A sensor plate has to sit 18 mm above the chassis of our climbing robot, over a 61 mm wide notch in the rear edge. Two supports carry it, one on each side of the notch. Design one that fits both sides.

From the middle of the rear edge, in millimetres:
- The chassis is 4 thick, with holes for 2.2 mm tapping screws at x ±36, y 12 and 28.
- The sensor plate is also 4 thick, 72 wide and 40 long from the rear edge. Its holes for the same screws are at x ±33, y 5, 20 and 35.
- Keep the notch itself free.

A snagged water line can pull the plate off with 20 N, and a knock on the sensor can push it sideways with 20 N. Water drips nearby. Ten pieces a year.

Ten pieces a year don't pay for a mould, and the screws should cut their own threads, so this is a powder-printed PA12 block.

It is 10 mm wide, 40 mm long and 18 mm high, flush with the notch's side. The full length puts a screw near each end of the sensor plate and resists tipping along the robot. Both hole rows are symmetrical about mid-length, so the same piece turned by 180° fits the other side.

The pilot holes are 1.7 mm and 7 mm deep, two from below and three from above, which leaves 4 mm of solid nylon between the two levels. A 9.5 mm screw through a 4 mm plate bites 5.5 mm.

The sensor plate ends at x 36, so the block's outer top edge stands free. A 2.5 mm bevel takes off that corner.

CAD program (build123d, mm):

```python
"""Stand-off. About the middle of its foot; its bevel faces +x, away from the notch."""

from build123d import *

PILOT = 1.7  # for 2.2 tapping screws
NOTCH_W = 61
STANDOFF_W, STANDOFF_L, STANDOFF_H, STANDOFF_BEVEL = 10, 40, 18, 2.5
STANDOFF_X = (NOTCH_W + STANDOFF_W) / 2
FOOT_SCREWS, FOOT_SCREW_X, PILOT_DEPTH = (12, 28), 36, 7
SENSOR_SCREWS, SENSOR_SCREW_X = (5, 20, 35), 33
BASE = (Align.CENTER, Align.CENTER, Align.MIN)
CUT = Mode.SUBTRACT


def rod(d, z0, z1, at=((0, 0),), mode=Mode.ADD):
    """Cylinders along z."""
    with Locations(*[(x, y, z0) for x, y in at]):
        Cylinder(d / 2, z1 - z0, align=BASE, mode=mode)


def hole(d, z0, z1, at=((0, 0),)):
    rod(d, z0, z1, at, CUT)


def block(xs, ys, zs, mode=Mode.ADD):
    with Locations((sum(xs) / 2, sum(ys) / 2, sum(zs) / 2)):
        Box(abs(xs[1] - xs[0]), abs(ys[1] - ys[0]), abs(zs[1] - zs[0]), mode=mode)


def both(size):
    return -size / 2, size / 2


with BuildPart() as post:
    block(both(STANDOFF_W), both(STANDOFF_L), (0, STANDOFF_H))
    chamfer(post.edges().group_by(Axis.Z)[-1].sort_by(Axis.X)[-1], STANDOFF_BEVEL)
    hole(PILOT, 0, PILOT_DEPTH, [(FOOT_SCREW_X - STANDOFF_X, y - STANDOFF_L / 2) for y in FOOT_SCREWS])
    hole(PILOT, STANDOFF_H - PILOT_DEPTH, STANDOFF_H, [(SENSOR_SCREW_X - STANDOFF_X, y - STANDOFF_L / 2) for y in SENSOR_SCREWS])

result = post.part
```
